This part is the centre of a six-rotor teaching drone and carries everything else. Measure from its centre, with 0° along the line of the deck posts.

- Arms lie on its top face at 0°, 60° and so on, or every 90° from 45° in a four-rotor build. Each takes two M3 screws at 46 mm radius, 7.5° either side of the arm's line.
- Two deck posts, 6 mm across, stand at 36 mm radius, at 0° and 180°, on M3 screws.
- Two battery hangers screw on below with M3, 16 mm apart on a line 35.1 mm from the centre, towards 270°.
- A 51 mm square controller sits on top, on M3 screws at the corners of a 42 mm square parallel to 0°. Components hang under its middle, so leave that open.

Each rotor lifts up to 0.6 N at 150 mm radius. Use is indoors. We need 3,000 a year.

The arms load this part in bending. Each brings 0.6 × 104.4 = 63 N·mm to its screws, and with six arms evenly spaced the band between them carries the same moment. I make the ring from 1.5 mm glass-epoxy, 104 mm outside and 79.4 mm inside. Across a hole 9.1 mm of band remains, so the stress is 63 / (9.1 × 1.5² / 6) = 18 MPa, low for this material.

Drilling and routing need no mould, which suits 3,000 a year. Twenty-four holes at 15° steps serve both arm layouts. Four tabs reach inwards to 32.3 mm radius, each with three holes, so posts and hangers share one pattern on every side. Four lugs, 7.4 mm wide, carry the controller's corners and leave the middle open for its components. Inside corners are rounded to 1.2 mm for the cutter.

The part in FreeCAD (millimetres):

```python
"""Hub ring."""

import math
import FreeCAD as App
import Part
from FreeCAD import Vector

GRID = 8  # hole pitch of the kit
HOLE_D = 3.2
PLATE_T = 1.5  # glass-epoxy: the core of a 1.6 board, without its copper
INSIDE_R = 1.2  # routed inside corners
RING_R, RING_BORE_R = 52, 39.7
RING_HOLE_R, RING_HOLES = 46, 24  # takes four or six arms
TAB_R, TAB_ANGLE, TAB_HOLE_R = 32.3, 43, 36
TAB_HOLE_X = math.sqrt(TAB_HOLE_R**2 - GRID**2)
LUG_W = 7.4
BOARD_PITCH = 42

O, Z = Vector(0, 0, 0), Vector(0, 0, 1)


def polar(r, angle):
    return Vector(r * math.cos(math.radians(angle)), r * math.sin(math.radians(angle)), 0)


def ring_holes():
    arms = [polar(RING_HOLE_R, (k + 0.5) * 360 / RING_HOLES) for k in range(RING_HOLES)]
    tabs = [App.Rotation(Z, a).multVec(Vector(x, y, 0)) for a in range(0, 360, 90) for x, y in ((TAB_HOLE_X, -GRID), (TAB_HOLE_R, 0), (TAB_HOLE_X, GRID))]
    lugs = [polar(r, a) for a in range(45, 360, 90) for r in (BOARD_PITCH / math.sqrt(2), TAB_HOLE_R)]
    return arms + tabs + lugs


def ring_window():
    section = Part.makePolygon([
        Vector(TAB_R, 0, 0),
        Vector(RING_R, 0, 0),
        Vector(RING_R, 0, PLATE_T),
        Vector(TAB_R, 0, PLATE_T),
        Vector(TAB_R, 0, 0),
    ])
    tab = Part.Face(section).revolve(O, Z, TAB_ANGLE)
    lug_r = BOARD_PITCH / math.sqrt(2)
    w = LUG_W / 2
    end = Part.Arc(Vector(lug_r, -w, 0), Vector(lug_r - w, 0, 0), Vector(lug_r, w, 0)).toShape()
    sides = Part.makePolygon([
        Vector(lug_r, w, 0),
        Vector(RING_HOLE_R, w, 0),
        Vector(RING_HOLE_R, -w, 0),
        Vector(lug_r, -w, 0),
    ])
    lug = Part.Face(Part.Wire([end] + sides.Edges)).extrude(Vector(0, 0, PLATE_T))

    window = Part.makeCylinder(RING_BORE_R, PLATE_T)
    for a in range(0, 360, 90):
        window = window.cut(tab.rotated(O, Z, a - TAB_ANGLE / 2))
        window = window.cut(lug.rotated(O, Z, a + 45))
    window = window.Solids[0]
    corners = [
        e for e in window.Edges
        if e.BoundBox.ZLength > PLATE_T / 2
        and math.hypot(e.CenterOfMass.x, e.CenterOfMass.y) > TAB_R - 0.01
    ]
    return window.makeFillet(INSIDE_R, corners)


ring = Part.makeCylinder(RING_R, PLATE_T).cut(ring_window())
holes = [Part.makeCylinder(HOLE_D / 2, PLATE_T + 2, p - Z) for p in ring_holes()]
ring = ring.cut(holes)

result = ring
Part.show(result)
```
